Body of a leash carabiner: holds the collar ring in its top bend and carries the rest. Sizes in mm; datum: centre of the underside, on the swivel axis, x toward the spine, z up. A pin of 5 seats at z 6.1; its head, 8 across with flats 6 apart facing ±x, must not turn. The gate, 6.5 round, forked 3.2 wide, hinges on a 1.96 rivet at x −12.2, z 13.6 and leans 16° outward. Along it from the rivet: a sprung tip, 1 thick, presses 2.7 inward at 0.9; a pocket 4.8 wide spans 25 to 28.3, a slot 2.1 wide 28.3 to 32.4, floored 1.8 inward. The lock sleeve, bore 8.8, ends at 28.2 and locks on the nose; its outward window, 4.2 wide, 4.6 up, must be held while the gate is open. No set at 1 kN, no break at 3.9; wet; 100,000 yearly.

The pull is the main load, so the spine stands close to the swivel axis: its centroid is 9.1 mm away. At 8.4 by 5.4 mm, with a modulus of about 47 mm³, it sees 1,000 × 9.1 / 47 + 1,000 / 39 = about 220 MPa at 1 kN. Aluminium 7075-T6 yields at over twice that, and anodising keeps off the wet. At this volume I forge it, with 5° of draft from a flat parting plane, and cut only the fits.

The tongue is 3 mm thick, 0.1 mm clear of the fork on each side, with a rounded notch for the sprung tip. Its heel stands 2.8 mm outward and 4.4 mm up, so it swings out into the sleeve's window as the gate opens. The nose is a 1.8 mm web with a 3.2 mm lug, which in an overload pulls on the pocket's roof. Its back is 0.5 mm inside the sleeve's bore. A broached recess keys the pin's flats.

The part in FreeCAD (millimetres):

```python
"""Frame."""

import FreeCAD as App
import Part
from FreeCAD import Vector
from math import cos, radians, sin, tan

DRAFT = 5
CROWN = 0.55  # share of a forged bar's width that lies inside its bevel
CORNER_R, SMALL_R = 0.8, 0.6  # inside corners: milled, broached
FRAME_SECTIONS = [
    (-9.7, 19.5, -16.8, 17.5, 3.6, 3.4, 1.0),
    (-8.4, 15.6, -15.7, 13.6, 3.6, 3.4, 1.0),
    (-8.4, 12.2, -14.6, 9.6, 3.5, 3.2, 1.0),
    (-6.9, 10.6, -12.6, 5.9, 3.3, 3.0, 1.1),
    (-5.0, 9.5, -9.7, 2.6, 4.4, 3.6, 1.2),
    (-3.2, 8.4, -6.2, -0.1, 5.6, 4.4, 1.3),
    (-1.2, 7.3, -2.2, -0.5, 6.6, 5.0, 1.3),
    (1.0, 7.1, 2.4, -0.5, 7.4, 5.4, 1.2),
    (2.7, 7.8, 6.6, 0.1, 7.6, 5.2, 1.2),
    (3.2, 9.6, 9.3, 4.6, 7.2, 4.6, 1.2),
    (3.6, 12.8, 11.3, 10.6, 6.2, 3.8, 1.3),
    (4.1, 18.5, 12.6, 18.0, 5.4, 3.4, 1.4),
    (4.8, 25.5, 13.3, 25.5, 5.4, 3.4, 1.4),
    (5.2, 33.0, 13.6, 33.0, 5.4, 3.4, 1.4),
    (5.2, 40.0, 13.6, 40.5, 5.4, 3.4, 1.4),
    (5.0, 46.5, 13.2, 48.0, 5.4, 3.4, 1.4),
    (4.6, 51.0, 12.3, 54.8, 5.4, 3.4, 1.4),
    (3.5, 53.7, 9.2, 60.8, 5.4, 3.4, 1.4),
    (1.6, 55.3, 4.3, 63.9, 5.4, 3.4, 1.4),
    (-1.4, 55.7, -1.5, 64.5, 5.4, 3.4, 1.4),
    (-5.5, 54.6, -8.0, 62.2, 5.4, 3.4, 1.4),
    (-9.7, 52.8, -13.3, 59.2, 5.2, 3.4, 1.4),
    (-13.4, 50.6, -17.7, 55.8, 4.8, 3.2, 1.3),
    (-16.3, 48.6, -21.3, 52.1, 3.6, 2.8, 1.1),
    (-18.3, 46.8, -24.0, 47.5, 2.6, 2.3, 0.9),
    (-18.7, 44.3, -24.6, 43.2, 2.8, 2.1, 0.8),
    (-18.3, 40.9, -23.9, 39.3, 3.8, 1.9, 0.8),  # the lug's back is a wedge, on which the sleeve draws the gate shut
    (-18.2, 37.2, -22.9, 35.9, 3.8, 1.9, 0.8),
]
BOSS_D, BOSS_H, BOSS_R, BOSS_STOCK = 10.4, 6.1, 1, 0.4
RECESS_X, RELIEF_X, RELIEF_R, RELIEF_LEAN, RECESS_H = -3.4, 3.9, 1, 7, 16
SWIVEL_HOLE = 5.2
HINGE = Vector(-12.2, 0, 13.6)
LEAN = 16
GATE_SIDE = App.Placement(HINGE, App.Rotation(Vector(0, 1, 0), -LEAN))
TONGUE_T, CHEEK_R, RUN_OUT, PIVOT_HOLE, LEAD_CHAMFER = 3, 5.5, 3, 2.05, 0.2
SEAT_X, SEAT_Z, SEAT_FLARE, SEAT_LEAN = 2.7, 0.9, 32, 3  # the pusher's notch
HEEL_X, HEEL_Z, HORN_X, HORN_Z = -2.8, 4.4, 4, 1.3  # the heel keeps the sleeve turned while the gate is open
WEB_T, WEB_TOP, LUG_T, LUG_TOP = 1.8, 33.1, 3.2, 28  # keyed nose
NOSE_TIP, NOSE_X, NOSE_BACK = 25.8, 1.8, -3.9
POCKET_FOOT = 25
SLEEVE_TOP = 28.2
LAND_FOOT = 3.2


def fillet_polyline(points, radii):
    """The edges from the first point to the last, with each corner between rounded."""
    edges, last = [], points[0]
    for before, corner, after, radius in zip(points, points[1:], points[2:], radii):
        back, ahead = (before - corner).normalize(), (after - corner).normalize()
        half = back.getAngle(ahead) / 2
        start, end = (corner + way * (radius / tan(half)) for way in (back, ahead))
        middle = corner + (back + ahead).normalize() * (radius / sin(half) - radius)
        edges += [Part.LineSegment(last, start).toShape(), Part.Arc(start, middle, end).toShape()]
        last = end
    return edges + [Part.LineSegment(last, points[-1]).toShape()]


def bar_section(xi, zi, xo, zo, crown, edge, radius):
    """A forged bar's section: drafted from the parting plane, and bevelled toward its outer edge."""
    inner = Vector(xi, 0, zi)
    across = Vector(xo - xi, 0, zo - zi)
    width, slope = across.Length, tan(radians(DRAFT)) / 2
    across.normalize()
    points = [(0, 0), (slope * crown, crown / 2), (CROWN * width, crown / 2), (width - slope * edge, edge / 2), (width, 0)]
    radii = (1.2 * radius, width / 2, radius)
    there = [inner + across * x + Vector(0, y, 0) for x, y in points]
    back = [inner + across * x - Vector(0, y, 0) for x, y in reversed(points)]
    return Part.Wire(fillet_polyline(there, radii) + fillet_polyline(back, radii[::-1]))


def faired(rows):
    """The sections of the rows, and one between each two on the curve through their neighbours."""
    first, last = ([3 * a - 3 * b + c for a, b, c in zip(*three)] for three in (rows[:3], rows[:-4:-1]))
    run, sections = [first, *rows, last], [bar_section(*rows[0])]
    for four in zip(run, run[1:], run[2:], run[3:]):
        sections += [bar_section(*((9 * (b + c) - a - d) / 16 for a, b, c, d in zip(*four))), bar_section(*four[2])]
    return sections


def frame_forging():
    sections, cone = faired(FRAME_SECTIONS), BOSS_D / 2 * tan(radians(DRAFT))
    low, high = -BOSS_STOCK, BOSS_H + BOSS_STOCK
    points = [Vector(0, 0, low - cone), Vector(BOSS_D / 2, 0, low), Vector(BOSS_D / 2, 0, high), Vector(0, 0, high + cone)]
    edges = fillet_polyline(points, (BOSS_R, BOSS_R))
    edges.append(Part.LineSegment(points[-1], points[0]).toShape())
    boss = Part.Face(Part.Wire(edges)).revolve(Vector(0, 0, 0), Vector(0, 0, 1), 360)
    return Part.makeLoft(sections, True, False, False, 8).fuse(boss)


def tongue_line():
    """The tongue's edge, from its back over the heel and through the pusher's notch and round the horn."""
    depth = SMALL_R / sin(radians(SEAT_FLARE))
    root = (SEAT_X + depth * sin(radians(SEAT_LEAN)), SEAT_Z - depth * cos(radians(SEAT_LEAN)))
    heel, horn = ((root[0] - tan(radians(SEAT_LEAN + flare)) * (z - root[1]), z) for flare, z in ((SEAT_FLARE, HEEL_Z), (-SEAT_FLARE, HORN_Z)))
    points = [(-4, 0), (HEEL_X, LAND_FOOT - 0.2), (HEEL_X, HEEL_Z), heel, root, horn, (HORN_X, HORN_Z), (HORN_X, -1), (5, -1.5)]
    return points, (2, 0.4, 1, SMALL_R, 0.2, 0.2, SMALL_R)


def nose_line():
    """The nose's edge, from under the arm along the gate's stop face, round the tip and up the back that the sleeve locks on."""
    points = [(6, WEB_TOP + 1.5), (NOSE_X, WEB_TOP), (NOSE_X, LUG_TOP + 2), (-0.6, NOSE_TIP), (NOSE_BACK, NOSE_TIP),
              (NOSE_BACK, SLEEVE_TOP + 0.6), (-5, SLEEVE_TOP + 4)]
    return points, (CORNER_R, 3, 1.2, SMALL_R, 3)


def gate_gap():
    """All that is cleared between the tongue and the nose."""
    (tongue, tongue_radii), (nose, nose_radii) = tongue_line(), nose_line()
    tongue, nose = ([Vector(x, BOSS_D, z) for x, z in line] for line in (tongue, nose))
    edges = fillet_polyline(tongue, tongue_radii)
    edges.append(Part.LineSegment(tongue[-1], nose[0]).toShape())
    edges += fillet_polyline(nose, nose_radii)
    edges += Part.makePolygon([nose[-1], Vector(-6, BOSS_D, 0), tongue[0]]).Edges
    gap = Part.Face(Part.Wire(edges)).extrude(Vector(0, -2 * BOSS_D, 0))
    gap.Placement = GATE_SIDE
    return gap


def head_recess():
    """The recess for the pin's head; its corner at the spine carries the pull, and is relieved."""
    top = BOSS_H + RECESS_H
    points = [
        Vector(RECESS_X, BOSS_D, top),
        Vector(RECESS_X, BOSS_D, BOSS_H),
        Vector(RELIEF_X, BOSS_D, BOSS_H),
        Vector(RELIEF_X - RECESS_H * tan(radians(RELIEF_LEAN)), BOSS_D, top),
    ]
    edges = fillet_polyline(points, (SMALL_R, RELIEF_R))
    edges.append(Part.LineSegment(points[-1], points[0]).toShape())
    return Part.Face(Part.Wire(edges)).extrude(Vector(0, -2 * BOSS_D, 0))


def cut_both_sides(shape, tool):
    """Cuts the tool and its mirror image, both set at the hinge and leant with the gate, from the shape."""
    for side in (tool, tool.mirror(Vector(0, 0, 0), Vector(0, 1, 0))):
        side.Placement = GATE_SIDE
        shape = shape.cut(side)
    return shape


frame = frame_forging().cut(gate_gap()).cut(head_recess())

underside = Part.makeBox(20, 2 * BOSS_D, 2, Vector(-10, -BOSS_D, -2))
frame = frame.cut(underside)

# cheeks of the tongue
cheek = Part.makeCylinder(CHEEK_R + RUN_OUT, BOSS_D, Vector(0, -TONGUE_T / 2, 0), Vector(0, -1, 0))
cheek = cheek.makeFillet(RUN_OUT, [edge for edge in cheek.Edges if edge.BoundBox.YMin > -TONGUE_T])
frame = cut_both_sides(frame, cheek)

# sides of the web and of the lug
web = Part.makeBox(24, BOSS_D, WEB_TOP + RUN_OUT - LUG_TOP, Vector(-12, -WEB_T / 2 - BOSS_D, LUG_TOP))
web = web.makeFillet(
    RUN_OUT, [edge for edge in web.Edges if edge.BoundBox.ZMin > WEB_TOP and edge.BoundBox.XLength > 12]
)
lug = Part.makeBox(24, BOSS_D, 2 * (LUG_TOP - POCKET_FOOT), Vector(-12, -LUG_T / 2 - BOSS_D, POCKET_FOOT))
frame = cut_both_sides(frame, web)
frame = cut_both_sides(frame, lug)

# the rivet enters from behind
entry, inward = HINGE + Vector(0, TONGUE_T / 2, 0), Vector(0, -1, 0)
lead_r = PIVOT_HOLE / 2 + LEAD_CHAMFER
frame = frame.cut(Part.makeCylinder(PIVOT_HOLE / 2, TONGUE_T, entry, inward))
frame = frame.cut(Part.makeCone(lead_r, 0, lead_r, entry, inward))
frame = frame.cut(Part.makeCylinder(SWIVEL_HOLE / 2, 2 * BOSS_D, Vector(0, 0, -BOSS_D)))

result = frame.removeSplitter()
Part.show(result)
```
